Each copper blade of a hand-worked 10 kV disconnector swings on a pin between the two lips of a sprung copper jaw.

- Stack on the pin, from outside to outside: spring leg 0.76, jaw lip 1.9, blade 6, jaw lip 1.9, spring leg 0.76 mm.
- Holes: 20 mm reamed in the blade, 20.3 in the lips, 21 in the spring legs.
- The springs press the lips on the blade; the pin must not clamp or spread them.
- The blade turns 60°, a few times a year.
- Load across the pin: up to 3.5 kN, if one blade sticks and takes the operator's whole effort.
- The lips carry the current, not the pin.
- It must not work out, yet a worn blade must be exchangeable on site.
- Condensation, −40 to +40 °C, no lubrication planned.
- 600 a year, three to a kiosk.

The holes set the diameter: 19.94 mm turns freely in the 20 mm blade. Strength does not decide it, as shear over two sections is only 3500 / (2 × 312) = 5.6 MPa.

I turn the pin from free-cutting brass. It does not rust in condensation, so it needs no plating that could wear off in the joint.

The stack adds up to 11.32 mm. Between head and groove I leave 11.62 mm, so 0.3 mm of float remains and the springs alone set the contact pressure.

The head is 25 mm across and 3 thick, which laps the 21 mm hole of the spring by 2 mm all round. At the other end a groove, 19 mm across and 1.3 wide, takes a standard circlip for a 20 mm shaft. It comes off with pliers when a blade is changed. Beyond the groove 2.5 mm of pin remains to back the circlip, with a small chamfer to lead it through the stack.

The part in OpenSCAD (millimetres):

```openscad
// Blade pin.

$fn = 96;

PIN_FLOAT = 0.3;
CIRCLIP_GROOVE = 19;
CIRCLIP_SLOT = 1.3;
JAW_T = 1.9;
BLADE_T = 6;
SPRING_T = 0.76;
SHAFT_D = 20;
BLADE_GRIP = BLADE_T + 2 * (JAW_T + SPRING_T) + PIN_FLOAT;

d = SHAFT_D;
grip = BLADE_GRIP;
groove = CIRCLIP_GROOVE;
slot = CIRCLIP_SLOT;

r = d / 2 - 0.03;
end = -grip - slot;

// Revolves a profile of radii and heights about z.
module turned(points) {
    rotate_extrude() polygon(points);
}

turned([
    [0, 3], [d / 2 + 2.5, 3], [d / 2 + 2.5, 0], [r, 0],
    [r, -grip], [groove / 2, -grip], [groove / 2, end], [r, end],
    [r, end - 2], [r - 0.5, end - 2.5], [0, end - 2.5]
]);
```
